On a drone's rear lift motors, the leads to the speed controller and the tail have to cross between the motor's base and the metal plate it hangs from. Vibration would soon chafe them there. Design the protection.

The passage is a milled slot in the plate, 17.4 mm wide, 9 mm high above the motor's mounting face and 88 mm long, centred on the motor's axis. The motor's base is 46 mm across. Four leads go through: two of 4.8 mm, one of 4.5 mm and one of 2 mm. They run straight from 36 mm ahead of the axis to 20 mm behind it, and bend beyond that. The part stays on the plate. It carries no load but sits by a warm motor, in air of up to 40 °C, with some rain. Two per aircraft, 50 a year.

Both the slot's edges and the motor's base can chafe the leads, so an open channel is not enough. I use a closed rectangular duct, printed in ASA standing on its end. The layers then run round the duct, and the bore needs no support.

Outside it is 17.1 × 8.7 mm. That leaves 0.15 mm on each side for glue and 0.3 mm in height, so the motor does not clamp it. With 1.3 mm walls, two beads, the bore is 14.5 × 6.1 mm. The three thick leads lie side by side in 14.1 mm, and the 2 mm lead rides above the groove between two of them.

It is 56 mm long, from 36 mm ahead of the axis to 20 mm behind. Both ends stop where the leads start to bend. The leads still bear on the bore's edges there, and square edges would chafe them in their turn, so the bore has a 0.5 mm chamfer at both ends. At 45° it prints without support, and it leaves 0.8 mm of the wall at the end faces. The motor's base reaches 3 mm past the rear end, but the duct's floor holds the leads at least 1.3 mm above it.

The part in build123d (millimetres):

```python
"""Lead guard. A closed duct along z, which keeps the leads off the rear plate and its motor.

Its z = 0 is the front end, 36 mm ahead of the motor's axis.
"""

from build123d import *

WALL = 1.3  # printed walls: two beads
LEAD_GUARD = (17.1, 8.7)
LEAD_GUARD_Y = (-36, 20)
BORE_CHAMFER = 0.5  # at both ends, where the leads bend over the bore's edges


def flat(sketch, thickness):
    with BuildPart() as piece:
        extrude(sketch, amount=thickness, dir=(0, 0, 1))
    return piece.part


width, height = LEAD_GUARD
with BuildSketch() as duct:
    RectangleRounded(width, height, 1.5)
    RectangleRounded(width - 2 * WALL, height - 2 * WALL, 0.5, mode=Mode.SUBTRACT)

with BuildPart() as guard:
    add(flat(duct.sketch, LEAD_GUARD_Y[1] - LEAD_GUARD_Y[0]))
    ends = guard.faces().filter_by(Axis.Z)
    chamfer([edge for end in ends for edge in end.inner_wires()[0].edges()], BORE_CHAMFER)

result = guard.part
```
